- Closes the electronics end of a robot joint against dust and splashes. It gets knocked.
- Heights from the joint's centre, in mm. The housing's rim is 150 across with a 4 mm wall, and cut at a 19° slope: 77.5 up on the +x side, 25.9 on the other.
- A 2 mm foam gasket on the rim, from radius 71 to 75.3, should be squeezed by a third.
- Six hexagonal posts, 5.5 across flats, with M3 threads end at height 76, on radius 66, every 60° from 30°. Heads of the M3 screws are 5.7 across and shouldn't stand out.
- Wires inside rise to about 78.
- It comes off whenever a board is changed.
- 3,000 a year.

The posts, not the screws' tightness, should set the gasket's squeeze. So the cap has six floors, 2.2 mm thick, that rest on the posts, and its rim ends 1.3 mm above the housing's.

The wall comes close to the posts. By their tops its inside is at radius 69.0, and a post that stops with a corner outward reaches 69.2, so with a plain wall the cap could jam before its floors rest. The wall therefore has a hollow at each post, of 3.6 mm radius about the post's axis and up to the floor. It clears a corner by 0.4 mm and leaves 1.8 mm of wall, and it widens downward by 2° a side to leave the mould.

I mould it in PC-ABS, which is tough enough for knocks, with a 2.2 mm wall. The mould parts along the sloping rim and opens along the joint's axis. The deep side is 63 mm high, so the wall has 4° of draft.

That draft has a price: on the shallow side the wall has drawn in to about radius 71 and would miss the foam. A bead round the rim, 2.2 mm high, brings the edge back out over the gasket. It stands 1.7 mm out from the wall on the deep side and 4.4 mm on the shallow one.

That bead is solid, and on the shallow side it makes the rim 6.7 mm wide. So it is only as high as the wall is thick: at 4.5 mm, twice as thick as the wall, it would sink and cool slowly.

The screws sit in notches 6.6 mm wide, open outward, so their heads stay below the surface. The top is at 90 mm, slightly crowned, with an 11 mm edge radius.

The part in OpenSCAD (millimetres):

```openscad
// Large cap.

$fn = 96;
eps = 0.01;

CLEAR = 3.4; // M3
RIM_SLOPE = 19;
GASKET = 1.3;
CAP_WALL = 2.2;
CAP_DRAFT = 2;
CAP_CROWN = 1;
BEAD = [1.6, 2.2]; // the rim's bead: out, high; no higher than the wall is thick
CAP_NOTCH = 6.6;
CAP_FLOOR = 2.2;
POST_HOLLOW = 3.6; // radius about a post's axis, clear of its corners
POST_HOLLOW_DEEP = 20; // it runs out into the room before its lower end
CARRIER = 5;
BEARING_WIDE = 7;
BEARING_ROOF = 2;

r = 75;
top = 90;
rim_high = 77.5;
cap_round = 11;
cap_draft = 4;
post_r = 66;
posts = [30, 90, 150, 210, 270, 330];
post = 52;
face = -74;
spline_high = 17;
race_high = 22;
brim = 3;
stack = 26;
coil = 6;

race = face + spline_high + 1; // underside of the main bearing's outer ring
seat = race + race_high + brim; // the gear's seat in the housing
stack_at = seat + CARRIER + 1 + coil;
stack_top = stack_at + stack;
roof = stack_top + coil + 2; // the rear bearing begins here
deck = roof + BEARING_WIDE + BEARING_ROOF;
boss = deck + post; // the cap's bosses stand here
rim = rim_high - r * tan(RIM_SLOPE);
low = 2 * rim - rim_high - 1;

round_steps = 8;
crown_steps = 3;
small_fn = 32;

// Everything below the sloping rim plane, raised by up.
module below_rim(up) {
    size = 4 * r;
    translate([0, 0, rim])
        rotate([0, -RIM_SLOPE, 0])
            translate([-size / 2, -size / 2, up - size])
                cube(size);
}

// Notches for the screws, or their bosses inside.
module cap_notches(inset = 0) {
    high = top - boss;
    notch_r = (CAP_NOTCH + 1.6 * inset) / 2;
    for (a = posts)
        rotate([0, 0, a])
            hull()
                for (x = [post_r, post_r + 12])
                    translate([x, 0, boss + (CAP_FLOOR - inset)])
                        cylinder(h = high, r1 = notch_r, r2 = notch_r + high * tan(CAP_DRAFT), $fn = small_fn);
}

// The cap's drafted wall, round edge and crowned top, or the room that lies inset inside them.
module cap_dome(inset = 0) {
    edge = [r - inset - (top - low) * tan(cap_draft), top - CAP_CROWN - inset];
    round_r = cap_round - inset;
    crown_r = (edge[0] * edge[0] + CAP_CROWN * CAP_CROWN) / (2 * CAP_CROWN);
    crown_z = top - inset - crown_r;

    // the round edge touches the wall at angle a and the crown at angle b
    a = atan2(r - inset - edge[0], edge[1] - low);
    wall_off = edge[0] * cos(a) + (edge[1] - crown_z) * sin(a);
    b = a + acos((wall_off - round_r) / (crown_r - round_r));
    mid = [(crown_r - round_r) * cos(b), crown_z + (crown_r - round_r) * sin(b)];

    rotate_extrude()
        polygon(concat(
            [[0, low], [r - inset, low]],
            [for (k = [0:round_steps]) let (t = a + (b - a) * k / round_steps)
                mid + round_r * [cos(t), sin(t)]],
            [for (k = [1:crown_steps - 1]) let (t = b + (90 - b) * k / crown_steps)
                [crown_r * cos(t), crown_z + crown_r * sin(t)]],
            [[0, top - inset]]
        ));
}

module cap_bead(out, high) {
    difference() {
        translate([0, 0, low])
            cylinder(h = top - low, r1 = r + out, r2 = r + out - (top - low) * tan(1));
        translate([0, 0, rim])
            rotate([0, -RIM_SLOPE, 0])
                translate([-2 * r, -2 * r, GASKET + high])
                    cube(4 * r);
    }
}

module cap_outside() {
    difference() {
        union() {
            cap_dome();
            cap_bead(BEAD[0], BEAD[1]);
        }
        below_rim(GASKET);
        cap_notches();
    }
}

module cap_room() {
    difference() {
        cap_dome(CAP_WALL);
        cap_notches(CAP_WALL);
    }
}

difference() {
    cap_outside();
    cap_room();
    for (a = posts)
        rotate([0, 0, a])
            translate([post_r, 0, boss]) {
                translate([0, 0, -eps])
                    cylinder(h = CAP_FLOOR + 2 * eps, d = CLEAR, $fn = small_fn);
                // hollows in the wall, under the floors
                translate([0, 0, -POST_HOLLOW_DEEP])
                    cylinder(h = POST_HOLLOW_DEEP, r1 = POST_HOLLOW + POST_HOLLOW_DEEP * tan(CAP_DRAFT), r2 = POST_HOLLOW, $fn = small_fn);
            }
}
```
